Under each side of a linear guide block lies a long rubber seal. It needs a stiff core to carry it between the block's two end caps, without screws. Positions are from the rail's centreline and the bed.

- The rubber is moulded onto the core and must bond to it. Its section spans 15.1 to 18 mm out and 2.5 to 4 mm high; its lip takes up the lower 1 mm.
- The caps' inner faces are 35 mm apart. Each has a slot centred 16.8 mm out, height 3.75 mm: 2 mm wide and 0.85 mm high at the mouth, 1.5 mm deep, narrowing 6° on every side.
- The steel body closes the space above 4 mm.
- The caps are pushed on along the rail and must find the core's ends blind.
- About 1 N in all from the lip; 40,000 a year.

With only about 1 N to carry, a flat strip of 0.5 mm DC01 is enough. It lies between 3.5 and 4 mm high, above the lip, and is 1.4 mm wide so that rubber remains on both sides.

At 37.6 mm long it reaches 1.3 mm into each cap and stops 0.2 mm short of the slot's floor. There the slot has narrowed to about 0.58 mm high, so the strip is held within 0.08 mm, while the wide mouth forgives a poor start. The ends are fully round to help them in.

Stamping suits such a blank: one stroke across the coil gives a finished outline. Tumbling takes off the burrs, and a phosphate coat with a bonding agent over it gives the rubber its bond.

The model, in CadQuery:

```python
"""Seal strip. The bottom seal's steel core, whose round ends lie in the caps."""

import cadquery as cq

REBATE_Z = 4
CORE_X, CORE_L, CORE_W, CORE_T = 16.65, 37.6, 1.4, 0.5  # its steel strip
CORE_Z = REBATE_Z - CORE_T

result = (
    cq.Workplane("XY", origin=(CORE_X, 0, CORE_Z))
    .slot2D(CORE_L, CORE_W, 90)
    .extrude(CORE_T)
)
```
